At the front of a spray arm, a tube slides in and out through the end of the housing. We need the visible plate that finishes this end and keeps a felt wiper in place; 160 a year, two to a machine.

Datum is the tube's axis at rest. The tube is 38.1 mm across and can hang up to 11 mm low when it is drawn in. The wiper is a 68 mm felt disc that moves with the tube, in a round recess 82 mm across, centred 5 mm below the datum. The housing behind is 172 mm wide, from z = -65 to 85, with bevelled corners and raw sheet edges to hide. The frame has M4 threads at y = 0, z = ±52.

The gun head stops about 95 mm in front. Its guns charge the powder at up to 100 kV, so the plate must be earthed through its screws to the frame, which is earthed. Powder is blown off with air at each colour change.

The hole must let the tube sag without touching, yet stay smaller than the wiper. At 54 mm across and 5 mm low, it leaves 13 mm under the tube for the 11 mm of sag. In its recess the 68 mm felt can shift 7 mm from the hole's centre, and 34 - 7 = 27 mm still reaches the hole's edge.

The plate is flat 5052-H32, 4.76 mm thick, laser-cut, drilled and painted yellow. The two countersinks are masked and stay bare, and the screws are painted only on top of their heads, so that they earth the plate and it can't hold a charge. It measures 194 x 182 mm, so it overhangs the housing by 11 mm at the sides, 15 above and 17 below, and hides the sheet edges.

The corners have 45 mm radii and still cover the housing's bevels. Two countersunk M4 screws leave the face flush, so air blows the powder off.

CAD program (OpenSCAD, mm):

```openscad
// Nose plate.

$fn = 192;
eps = 0.01;

P5 = 4.76;
M = 4;
CLEAR = 4.5;
SUNK = 2.24;  // ISO 10642 head, in diameters
END_PLATE_Y = 97;
END_PLATE_R = 45;
NOSE_PLATE_Z = [-82, 100];
NOSE_HOLE = 54;
NOSE_HOLE_Z = -5;  // hole and wiper's recess lie under the tube's axis, so that it runs free as it sags
NOSE_PLATE_SCREWS = [[0, -52], [0, 52]];

module drill(d, depth) {
    translate([0, 0, -eps])
        cylinder(h = depth + 2 * eps, d = d);
}

module cone(d, level) {
    translate([0, 0, level - d / 2])
        cylinder(h = d / 2 + eps, r1 = 0, r2 = d / 2 + eps);
}

module countersink(m, depth) {
    drill(CLEAR, depth);
    cone(round(SUNK * m * 10) / 10, depth);
}

module end_plate(z0, z1) {
    translate([0, (z0 + z1) / 2])
        offset(r = END_PLATE_R)
            square([2 * (END_PLATE_Y - END_PLATE_R), z1 - z0 - 2 * END_PLATE_R], center = true);
}

rotate([90, 0, 90])
    difference() {
        linear_extrude(height = P5)
            end_plate(NOSE_PLATE_Z[0], NOSE_PLATE_Z[1]);

        translate([0, NOSE_HOLE_Z, 0])
            drill(NOSE_HOLE, P5);

        for (point = NOSE_PLATE_SCREWS)
            translate([point[0], point[1], 0])
                countersink(M, P5);
    }
```
